- Main beam of a robot's upper arm: carries the wrist in a fork and holds two motors and a cable coil.
- Datum, mm: wrist centre; x back, y along the bend axis, z up.
- Wrist: 65 wide; its nose, Ø65 and 77 long, swings ±135°.
- Each cheek takes a Ø48 body with a Ø60 x 3 flange, seated at y ±39, eight M3 on Ø54.
- Motors: 40 square, 88 long, across the arm at x 133.3 and 188.9. Their 50 x 70 x 5 plates seat at y +37 and -37, on M4 at 32 x 58, with 4 of travel. Two plugs at each motor's tail, 21 wide together, reach 27.5 from its axis: forward at x 133.3, up at 188.9.
- Covers seat at y ±42 over a 2 mm cord.
- Roll reducer: x 338, Ø70 pilot, eight M4 on Ø81.
- Cable coil: Ø60, behind x 228; its grommet needs a Ø20 hole in a 4 mm wall.
- Earth lead: an M4 screw under the +y cover.
- Home notches for a 3 mm key, which sets roll and bend to zero: on top at the root, and under the +y cheek.
- At the root: 45 N m bending, 56 N m peak torque.
- 200 a year, IP67.

Fork, motor room and neck make one hollow body, so I sand cast it in A356 on a single core and mill the seats. Cut from solid it would waste most of a 10 kg block.

The neck is 80 mm outside and 68 inside. At 45 N m it sees about 2 MPa, and its bore clears the cable coil.

The fork gap is 67 mm, 1 mm clear of the wrist on each side. At 135° the nose's corner comes 77 mm back. A wedge-shaped root starts at 61 mm and slopes away from it, which a flat root there couldn't do.

The motors are longer than the 84 mm between the cover faces, so both sides have windows at least 46 mm wide and 49 high: a motor goes in at one side and its tail looks out at the other. Plate recesses 55 × 71 mm allow the belt travel. A cast rib at x 224 to 228 holds the grommet.

The model, in FreeCAD:

```python
"""Forearm."""

import math
import FreeCAD as App
import Part
from FreeCAD import Vector

PITCH = {3: 0.5, 4: 0.7, 5: 0.8}
DRILL_POINT = 0.3  # height of a drill's point, in diameters
TAP_LEAD = 2  # pitches drilled past the thread
LEAD_IN = 0.5
DRAFT, CAST_R = 1.5, 3
ROUND = 0.5523  # fullness of a circular section
NOTCH_W, NOTCH_RUN, CHEEK_NOTCH_Y = 3, 8, 38.5
ROOT_NOTCH = (45.5, 6)
BARREL_NOTCH = (34, 5)
B_BODY_D = 48
B_FLANGE_D = 60
B_PCD = 54
B_SCREWS = 8
R_RING_PCD = 81
R_PILOT_D = 70
R_PILOT_L = 4
R_SCREWS = 8
GROMMET_D = 20
GROMMET_WALL = 4
RIB_X, RIB_HOLE = 224, (-14, 27)
FOREARM_EARTH = (234, -12)
FOREARM_ROWS = (
    (0, 56.5, 37, 1), (20, 57, 37.8, 1), (40, 57.5, 39.8, 1), (60, 58, 44, 1), (80, 58, 48, 1),
    *((x, 58, 50, 1) for x in range(100, 201, 20)),
    (220, 58, 47.5, 0.96), (240, 57, 44, 0.85), (260, 51, 41, 0.7), (280, 40.5, 39.5, 0.58),
    (300, 40, 40, ROUND), (320, 46, 46, ROUND), (342, 47, 47, ROUND),  # the root
)
FOREARM_ROOM = (
    (60, 34.5, 39.5, 1.1), (80, 34.5, 43.5, 1.1),
    *((x, 34.5, 45.5, 1.1) for x in range(100, 201, 20)),
    (220, 34.5, 43, 1.1), (240, 34.5, 39.5, 1), (260, 34.5, 36.5, 0.8), (280, 34.5, 35, 0.6),
    (300, 34, 34, ROUND), (320, 33, 33, ROUND), (342, 33, 33, ROUND),
)
ROOT_X, SEAM_Y, SEAM_END, RECESS_Y = 338, 42, 294, 39
FORK_Y, WEDGE_X, WEDGE_Z, WEDGE_ANGLE, FORK_R, FORK_EDGE, FORK_WALL = 33.5, 61, 11.5, 40, 9, 2.5, 5
KNEE_R, CREST_Z, CREST_ANGLE, CREST_R = 8, 47.5, 15, 20
PLATE_PAD_X, PLATE_PAD, PLATE_PAD_Z = 155, (40, 38), 51
WINDOW, WINDOW_CORNER, COVER_THREAD, ROOT_THREAD = (46, 49), 6, 7.5, 9.5
B_HAND_X, T_HAND, T_SOCKET_WAY = 92, (218, 35), (23, 29)  # how far the windows open at the motors' plugs
GROOVE_W = 2.5
GROOVE_DEPTH = 1.5
GROOVE_CORNER = 8
SIDE_SEAL_R, SIDE_SEAL = 32.3, ((0, 22), (100, 39), (216, 39), (262, 7))
COVER_SCREWS = [(x, s * z) for x, z in ((19.5, 31.5), (110, 43.5), (248, 24)) for s in (1, -1)]
COVER_DOWELS = ((125, 43.5), (195, -43.5))
DOWEL_D = 3
DOWEL_DEPTH = 5.5
DOWEL_LEAD_IN = 0.3
COVER_BOSS_D = 13
PLATE, PLATE_T, PLATE_R, PLATE_SLOTS, PLATE_TRAVEL = (50, 70), 5, 5, (32, 58), 4
PLATE_Y, BOSS_Y = SEAM_Y - PLATE_T, 29  # the plates' seats, and the inner end of the screw bosses
B_MOTOR_X = 133.3
T_MOTOR_X = 188.9
POST_D = 11
FAR = App.Placement(Vector(0, 0, 0), App.Rotation(Vector(1, 0, 0), -90))
NEAR = App.Placement(Vector(0, 0, 0), App.Rotation(Vector(1, 0, 0), 90))
AFT = App.Placement(Vector(0, 0, 0), App.Rotation(Vector(0, 1, 0), 90))


def at(x, y, z=0, spin=0):
    """A frame at a point, turned about z by spin."""
    return App.Placement(Vector(x, y, z), App.Rotation(Vector(0, 0, 1), spin))


def placed(shape, frame, points=((0, 0),)):
    """Copies of a shape at points in a frame."""
    return [shape.transformed((frame * at(*p)).toMatrix()) for p in points]


def circle_of(pcd, count, start=0):
    """Points evenly spaced on a pitch circle."""
    return [at_angle(pcd, start + 360 * k / count) for k in range(count)]


def at_angle(pcd, angle):
    return (pcd / 2 * math.cos(math.radians(angle)), pcd / 2 * math.sin(math.radians(angle)))


def corners(size, x=0, y=0):
    """The four corners of a rectangle about x, y."""
    return [(x + i * size[0] / 2, y + j * size[1] / 2) for i, j in ((-1, -1), (1, -1), (1, 1), (-1, 1))]


def rounded(*points):
    """A closed outline in XY, from (x, y, corner radius) points."""
    bends = []
    for k, (x, y, r) in enumerate(points):
        corner = Vector(x, y, 0)
        last, following = points[k - 1], points[(k + 1) % len(points)]
        back = (Vector(last[0], last[1], 0) - corner).normalize()
        ahead = (Vector(following[0], following[1], 0) - corner).normalize()
        half = back.getAngle(ahead) / 2
        reach = r / math.tan(half)
        middle = corner + (back + ahead).normalize() * (r / math.sin(half) - r)
        bends.append((corner + back * reach, middle, corner + ahead * reach))
    edges = []
    for k, (start, middle, end) in enumerate(bends):
        if points[k][2]:
            edges.append(Part.Arc(start, middle, end).toShape())
        edges.append(Part.LineSegment(end, bends[(k + 1) % len(bends)][0]).toShape())
    return Part.Wire(edges)


def rounded_rectangle(w, h, r, x=0, y=0):
    """The outline of a rectangle about x, y with rounded corners."""
    return rounded(*((px, py, r) for px, py in corners((w, h), x, y)))


def turned(*points):
    """A solid of revolution about z, from (radius, z) points."""
    outline = Part.makePolygon([Vector(r, 0, z) for r, z in (*points, points[0])])
    return Part.Face(outline).revolve(Vector(0, 0, 0), Vector(0, 0, 1), 360)


def plain(r, depth):
    """The room of a plain round hole below z = 0."""
    return Part.makeCylinder(r, depth, Vector(0, 0, -depth))


def bore(d, depth, lead_in=LEAD_IN):
    """The room of a flat-bottomed bore below z = 0, with its lead-in."""
    return turned((0, 0), (d / 2 + lead_in, 0), (d / 2, -lead_in), (d / 2, -depth), (0, -depth))


def drilled(d, depth, lead_in=LEAD_IN):
    """The room of a blind hole below z = 0, with its lead-in and the drill's point."""
    return turned((0, 0), (d / 2 + lead_in, 0), (d / 2, -lead_in), (d / 2, -depth), (0, -depth - d * DRILL_POINT))


def tapped(d, depth):
    """The room of a blind tapped hole below z = 0."""
    core, floor = (d - PITCH[d]) / 2, depth + TAP_LEAD * PITCH[d]
    return turned((0, 0), (d / 2, 0), (d / 2, -depth), (core, -depth), (core, -floor), (0, -floor - 2 * core * DRILL_POINT))


def notch(root, length):
    """The room of a home notch below z = 0, open toward +x."""
    r = NOTCH_W / 2
    a, b = root + r, root + NOTCH_RUN - r
    outline = Part.Wire([
        Part.LineSegment(Vector(a, -r, 0), Vector(b, -r, 0)).toShape(),
        Part.Arc(Vector(b, -r, 0), Vector(b + r, 0, 0), Vector(b, r, 0)).toShape(),
        Part.LineSegment(Vector(b, r, 0), Vector(a, r, 0)).toShape(),
        Part.Arc(Vector(a, r, 0), Vector(a - r, 0, 0), Vector(a, -r, 0)).toShape(),
    ])
    return Part.Face(outline).extrude(Vector(0, 0, -length))


def section(x, w, h, full, half=False):
    """The outline of a rounded section across X, or of its upper half."""
    quarters = []
    for a, b in ((1, 1), (-1, 1), (-1, -1), (1, -1)):
        curve = Part.BezierCurve()
        curve.setPoles([Vector(x, a * w, 0), Vector(x, a * w, b * full * h), Vector(x, a * full * w, b * h), Vector(x, 0, b * h)])
        quarters.append(curve.toShape())
    if half:
        return Part.Wire(quarters[:2] + [Part.LineSegment(Vector(x, -w, 0), Vector(x, w, 0)).toShape()])
    return Part.Wire(quarters)


def skin(rows, barrel=False):
    """The smooth body through rows. A barrel closes the first row round the Y axis."""
    body = Part.makeLoft([section(*row) for row in rows], True, False, False, 8)
    if barrel:
        end = Part.Face(section(*rows[0], half=True))
        body = body.fuse(end.revolve(Vector(0, 0, 0), Vector(0, -1, 0), 180))
    return body


def fork_gap(grown=0):
    """The gap between the cheeks, whose root is a wedge that clears the nose at both ends of the wrist's swing."""
    lean, top, back = math.tan(math.radians(DRAFT)), 60, -100
    slope, crest = math.radians(WEDGE_ANGLE), math.radians(WEDGE_ANGLE if grown else CREST_ANGLE)
    knee = (WEDGE_X + grown, WEDGE_Z - grown * math.tan(slope / 2))
    brow = (knee[0] + (CREST_Z - knee[1]) / math.tan(slope), CREST_Z)
    root = rounded(
        (back, 0, 0), (knee[0] - knee[1] * lean, 0, 0), (*knee, KNEE_R - grown),
        *([] if grown else [(*brow, CREST_R)]),
        (brow[0] + (top - CREST_Z) / math.tan(crest), top, 0), (back, top, 0),
    )
    gap = Part.Face(root).extrude(Vector(0, 0, 2 * top)).transformed((NEAR * at(0, 0, -top)).toMatrix())
    half = FORK_Y + grown
    sides = Part.makePolygon([Vector(2 * back, y, z) for y, z in (
        (-half, 0), (half, 0), (half + top * lean, top), (-half - top * lean, top), (-half, 0))])
    gap = gap.common(Part.Face(sides).extrude(Vector(-4 * back, 0, 0)))
    gap = gap.makeFillet(FORK_R + grown, [
        e for e in gap.Edges
        if e.CenterOfMass.x > WEDGE_X / 2 and abs(e.CenterOfMass.y) > 1 and 0.1 < e.CenterOfMass.z < top - 0.1])
    return gap.fuse(gap.mirror(Vector(0, 0, 0), Vector(0, 0, 1)))


def lies_on(edge, shape):
    """Whether the middle of an edge is on the surface of a shape."""
    middle = edge.valueAt((edge.FirstParameter + edge.LastParameter) / 2)
    return Part.Vertex(middle).distToShape(shape.Shells[0])[0] < 0.01


def forearm_body():
    """The forearm's outside, covers included."""
    outside, gap = skin(FOREARM_ROWS, barrel=True), fork_gap()
    body = outside.cut(gap)
    # the rim of the gap, where it breaks through the outside
    body = body.makeFillet(FORK_EDGE, [
        e for e in body.Edges if not e.Degenerated and lies_on(e, gap) and lies_on(e, outside)])
    # pad for the rating plate
    depth = 3
    spread = depth * math.tan(math.radians(20))
    upper = rounded_rectangle(*PLATE_PAD, 3, PLATE_PAD_X)
    lower = rounded_rectangle(PLATE_PAD[0] + 2 * spread, PLATE_PAD[1] + 2 * spread, 3 + spread, PLATE_PAD_X)
    pad = Part.makeLoft([
        lower.translated(Vector(0, 0, PLATE_PAD_Z - depth)), upper.translated(Vector(0, 0, PLATE_PAD_Z))], True, True)
    return body.fuse(pad)


def forearm_room():
    """The hollow for the two wrist motors and the harness's coil; the bosses of the screws and the rib that holds the harness are left standing."""
    room = skin(FOREARM_ROOM)
    rib = Part.makeBox(GROMMET_WALL, 100, 100, Vector(RIB_X, -50, -50))
    rib = rib.cut(Part.makeCylinder(GROMMET_D / 2, GROMMET_WALL, Vector(RIB_X, *RIB_HOLE), Vector(1, 0, 0)))
    room = room.cut(rib)
    room = room.makeFillet(CAST_R, [
        e for e in room.Edges
        if not isinstance(e.Curve, Part.Circle)
        and min(abs(e.CenterOfMass.x - x) for x in (RIB_X, RIB_X + GROMMET_WALL)) < 0.01])
    room = room.cut(fork_gap(FORK_WALL))
    for side, motor_x in ((FAR, B_MOTOR_X), (NEAR, T_MOTOR_X)):
        for d, places in ((COVER_BOSS_D, COVER_SCREWS[2:]), (POST_D, corners(PLATE_SLOTS, motor_x))):
            boss = Part.makeCylinder(d / 2, SEAM_Y - BOSS_Y)
            room = room.cut(placed(boss, side * at(0, 0, BOSS_Y), places))
    return room


def motor_windows(reach):
    """Through both sides at each motor. The one at a motor's tail is open round its plugs; the other lets them pass."""
    w, h = WINDOW[0] / 2, WINDOW[1] / 2
    b_window = (B_HAND_X, B_MOTOR_X + w, -h, h, WINDOW_CORNER)
    t_window = (T_MOTOR_X - w, T_MOTOR_X + w, -h, h, WINDOW_CORNER)
    t_tail = (T_MOTOR_X - w, T_HAND[0], -h, T_HAND[1], WINDOW_CORNER)
    t_sockets = (T_MOTOR_X - T_SOCKET_WAY[0] / 2, T_MOTOR_X + T_SOCKET_WAY[0] / 2, 0, T_SOCKET_WAY[1], 2)
    windows = []
    for way, boxes in ((-1, [b_window, t_tail]), (1, [b_window, t_window, t_sockets])):
        for x0, x1, z0, z1, r in boxes:
            outline = rounded_rectangle(x1 - x0, z1 - z0, r, (x0 + x1) / 2, (z0 + z1) / 2)
            windows += placed(Part.Face(outline).extrude(Vector(0, 0, way * reach)), NEAR)
    return windows


def side_seal():
    """The area inside a side cover's seal, which runs round the B flange and inside the screws."""
    points = [(x, -z) for x, z in SIDE_SEAL] + list(SIDE_SEAL[::-1])
    outline = Part.makePolygon([Vector(x, y, -GROOVE_DEPTH) for x, y in points + points[:1]])
    area = Part.makeCylinder(SIDE_SEAL_R, GROOVE_DEPTH, Vector(0, 0, -GROOVE_DEPTH))
    area = area.fuse(Part.Face(outline).extrude(Vector(0, 0, GROOVE_DEPTH))).removeSplitter()
    area = area.makeFillet(GROOVE_CORNER, [e for e in area.Edges if e.BoundBox.ZLength > GROOVE_DEPTH / 2])
    return max(area.Faces, key=lambda f: f.CenterOfMass.z)


def groove(area):
    """The room of a seal's groove below z = 0."""
    down = Vector(0, 0, -GROOVE_DEPTH)
    outer = area.makeOffset2D(GROOVE_W / 2).extrude(down)
    inner = area.makeOffset2D(-GROOVE_W / 2).extrude(down)
    return outer.cut(inner)


cover_hole, root_hole = tapped(3, COVER_THREAD), tapped(4, ROOT_THREAD)
seal_groove = groove(side_seal())
forearm = forearm_body()
for y in (SEAM_Y, -SEAM_Y - 30):
    forearm = forearm.cut(Part.makeBox(400, 30, 200, Vector(SEAM_END - 400, y, -100)))
forearm = forearm.cut(forearm_room())
forearm = forearm.cut(motor_windows(SEAM_Y + 1))
for side, motor_x in ((FAR, B_MOTOR_X), (NEAR, T_MOTOR_X)):
    seam = side * at(0, 0, SEAM_Y)
    forearm = forearm.cut(placed(plain(B_FLANGE_D / 2 + 0.2, SEAM_Y - RECESS_Y), seam))
    forearm = forearm.cut(placed(plain(1.5, 10), seam, COVER_SCREWS[:2]))
    forearm = forearm.cut(placed(cover_hole, seam, COVER_SCREWS[2:]))
    forearm = forearm.cut(placed(drilled(DOWEL_D, DOWEL_DEPTH, DOWEL_LEAD_IN), seam, COVER_DOWELS))
    forearm = forearm.cut(placed(seal_groove, seam))
    seat = Part.Face(rounded_rectangle(PLATE[0] + PLATE_TRAVEL + 1, PLATE[1] + 1, PLATE_R + 0.5))
    forearm = forearm.cut(placed(seat.extrude(Vector(0, 0, PLATE_T)), side * at(motor_x, 0, PLATE_Y)))
    recess = side * at(0, 0, RECESS_Y)
    forearm = forearm.cut(placed(bore(B_BODY_D, 8), recess))
    forearm = forearm.cut(placed(plain(1.5, 8), recess, circle_of(B_PCD, B_SCREWS, 22.5)))
    forearm = forearm.cut(placed(plain(2, RECESS_Y - BOSS_Y), recess, corners(PLATE_SLOTS, motor_x)))
forearm = forearm.cut(placed(plain(2, 10), FAR * at(*FOREARM_EARTH, SEAM_Y)))

# seat of the R unit
root = at(ROOT_X, 0, 0) * AFT
forearm = forearm.cut(Part.makeBox(10, 120, 120, Vector(ROOT_X, -60, -60)))
forearm = forearm.cut(placed(bore(R_PILOT_D, R_PILOT_L + 1), root))
forearm = forearm.cut(placed(root_hole, root, circle_of(R_RING_PCD, R_SCREWS, 22.5)))
forearm = forearm.cut(placed(notch(*ROOT_NOTCH), root * at(0, 0, 0, 180)))

# under the far cheek
forearm = forearm.cut(placed(notch(0, BARREL_NOTCH[1]), at(0, CHEEK_NOTCH_Y, -BARREL_NOTCH[0], -90)))

result = forearm
Part.show(result)
```
